- Keeps a rail's middle member out while a chassis is fed in, and must free itself as the inner member closes.
- Datum: x from the shut rail's front, y from its centreline, z from its back; the part rides on the middle member.
- Pivot: (556, 4), shoulder 4.5 × 1.2 on the web's top, z 5.7; head 6.4 × 0.8.
- Web window: x 573 to 585.5, from y 4.2 outwards.
- Stud on the fixed member, in this datum when right out: 3.6 mm, centred at (586.8, 4.6), top z 4.1.
- Screw heads on the fixed member pass within y ±4.
- Closing inner member: leg face at y -10.44, pinched in to y -9.94 at its tip, which must pass too; screw heads above at z 8.4.
- Spring: 0.8 mm hairpin, loop centred at (562, -2.8), 3.2 inside; tip at (579.9, -5.4), pushing towards -y. Its other leg bears on a web tab, 3 wide at x 578, that stands from y -0.4 to 0.8 and up to z 6.7.
- Push to hold: 50 N.
- 60,000 a year.

A lever with a finger on one side and a wing on the other does both jobs. With the inner member away, the spring swings it 5.2 degrees. The finger moves 28 × sin 5.2° = 2.5 mm inwards, in front of the stud with 0.9 mm of play. The returning leg meets the wing's ramp and swings it back, until the finger clears the stud by 0.3 mm.

I mould it in PA6-GF30, stiff enough for a finger only 1.4 mm wide. The finger reaches down to z 1.7, so it overlaps the stud by 2.4 mm in height. Locked, it still passes beside the screw heads. Its end leans 8 degrees, so that a push draws it in, and its tapered flank rides over the stud on the way out.

The plate is 2.3 mm thick and stays 0.3 mm under the upper screw heads. A counterbore takes the rivet's head. The spring lies in a bay in the underside, round a 2.9 mm boss, and the web closes the bay.

The part in FreeCAD (millimetres):

```python
"""Middle lock."""

import FreeCAD as App
import Part
from FreeCAD import Vector
from math import atan2, cos, degrees, radians, sin, tan

HEIGHT = 45
T = 1.2
LANCE_R = 0.5  # inside radius of the bend of the web tab that seats the spring
DRAFT = 1
BALL = 4.5  # graded to the gauged raceways
PRELOADS = 0.03, 0.005  # outer and inner rows; the inner so light that its member skids out by hand
RACE = 0.52 * BALL
OUTER_SHIFT, INNER_SHIFT = (RACE - (BALL - preload) / 2 for preload in PRELOADS)  # a raceway's centre lies so far beyond its ball's
LEAN = 24
COS = cos(radians(LEAN))
OUTER_BALL_Y = HEIGHT / 2 - T - RACE + OUTER_SHIFT
INNER_BALL_Y = OUTER_BALL_Y + OUTER_SHIFT + INNER_SHIFT - (2 * RACE + T) * COS
RIB_Z = 4.5
RIB_TOP = RIB_Z + T
INNER_WAIST = INNER_BALL_Y + INNER_SHIFT - RACE - T
PLATE_T = 1.2
SHOULDER_D = 4.5
HEAD_ROOM = 6.9
PIVOT_PLAY, END_PLAY, HUB_R = 0.1, 0.08, 4.9  # a side
LOCK_X = 556
LOCK_Y = 4
LOCK_L = 28
LOCK_T = 2.3
LOCK_Z, LOCK_END = RIB_TOP + END_PLAY, LOCK_X + LOCK_L
WING_Y, WING_L = -7, 3  # where the wing's ramp starts, and its land
FINGER_Y, FINGER_W, FINGER_L, FINGER_TIP, FINGER_Z = 6.7, 1.4, 10, 0.8, 1.7  # locked, it still passes beside the screw heads on the fixed member
FINGER_LEAN = 8  # a push on the middle member draws it in a little
LOCK_SPRING = (0.8, 18, 2, 2, 11)
WIRE_PLAY = 0.15
SEAT_X = LOCK_X + 22
SEAT_Y = -0.9
SEAT_L = 3
UP = Vector(0, 0, 1)


def hairpin_points(spring, x, y):
    """The centre of a fitted hairpin's loop, and the tip that presses on its lever."""
    _, leg, radius, spread, _ = spring
    turn = radians(180 - spread)
    loop = Vector(x - leg, y - radius, 0)
    tip = loop - Vector(radius * sin(turn) + leg * cos(turn), leg * sin(turn) - radius * cos(turn), 0)
    return loop, tip


def drafted_prism(points, height, draft):
    """A prism on a convex, counterclockwise outline, narrowing away from it."""
    inset = abs(height) * tan(radians(draft))
    ends = []
    for i, point in enumerate(points):
        before = (point - points[i - 1]).normalize()
        after = (points[(i + 1) % len(points)] - point).normalize()
        ends.append(point + (after - before) * (inset / before.cross(after).z) + UP * height)
    sides = [[points[i - 1], points[i], ends[i], ends[i - 1]] for i in range(len(points))]
    faces = [Part.Face(Part.makePolygon(loop + loop[:1])) for loop in [points, ends] + sides]
    return Part.Solid(Part.Shell(faces))


LOCK_LOOP, LOCK_TIP = hairpin_points(LOCK_SPRING, SEAT_X + 2, SEAT_Y + LANCE_R - LOCK_SPRING[0] / 2)

wire, _, radius, *_ = LOCK_SPRING
room, seat, back = radius + wire / 2 + WIRE_PLAY, LOCK_TIP.y - wire / 2, LOCK_Y + HUB_R

outline = [
    (LOCK_X + 1, WING_Y), (LOCK_END - WING_L, -INNER_WAIST), (LOCK_END, -INNER_WAIST), (LOCK_END, back),
    (LOCK_X - HUB_R, back), (LOCK_X - HUB_R, 0),
]
lock = drafted_prism([Vector(x, y, LOCK_Z) for x, y in outline], LOCK_T, DRAFT)

# the two corners at the hub become drafted rounds
corner_r = HUB_R - 1
end_r = corner_r - LOCK_T * tan(radians(DRAFT))
slant = atan2(HUB_R + 1, -WING_Y)
for y, start, turn in [(back - corner_r, 90, 90), (corner_r * tan(slant / 2), 180, degrees(slant))]:
    centre = Vector(LOCK_X - HUB_R + corner_r, y, LOCK_Z)
    corner = Part.makeCylinder(2 * corner_r, LOCK_T, centre, UP, turn)
    rounded = Part.makeCone(corner_r, end_r, LOCK_T, centre, UP, turn)
    corner.rotate(centre, UP, start)
    rounded.rotate(centre, UP, start)
    lock = lock.cut(corner).fuse(rounded)
lock = lock.removeSplitter()

# the finger's ramp rides over the stud on the way out
finger_points = [(0, 0), (-FINGER_W * tan(radians(FINGER_LEAN)), FINGER_W), (-FINGER_L, FINGER_W), (-FINGER_L, FINGER_W - FINGER_TIP)]
finger = drafted_prism(
    [Vector(LOCK_END + x, FINGER_Y + y, LOCK_Z) for x, y in finger_points], FINGER_Z - LOCK_Z, DRAFT / 2
)

# the spring's bay, shut by the web, with room for the swing past the seat
bay_points = [
    (LOCK_LOOP.x - room, LOCK_LOOP.y - room), (LOCK_TIP.x - 4, seat - 0.5), (LOCK_TIP.x - 1, seat), (LOCK_TIP.x + 1.5, seat),
    (LOCK_TIP.x + 1.5, LOCK_Y - 0.5), (SEAT_X - SEAT_L, LOCK_Y - 0.5), (LOCK_LOOP.x - room, LOCK_LOOP.y + room),
]
bay_h = wire + 2 * WIRE_PLAY
bay = Part.Face(Part.makePolygon([Vector(x, y, LOCK_Z) for x, y in bay_points + bay_points[:1]])).extrude(UP * bay_h)
post = Part.makeCylinder(room - wire - 2 * WIRE_PLAY, bay_h, Vector(LOCK_LOOP.x, LOCK_LOOP.y, LOCK_Z))
bay = bay.cut(post)

# the pivot's hole, counterbored from the top for the screw head
head_h = LOCK_T - PLATE_T + 2 * END_PLAY
hole = Part.makeCylinder(SHOULDER_D / 2 + PIVOT_PLAY, LOCK_T, Vector(LOCK_X, LOCK_Y, LOCK_Z))
head = Part.makeCylinder(HEAD_ROOM / 2, head_h, Vector(LOCK_X, LOCK_Y, LOCK_Z + LOCK_T - head_h))

result = lock.fuse(finger).cut(bay).cut(hole).cut(head)
Part.show(result)
```
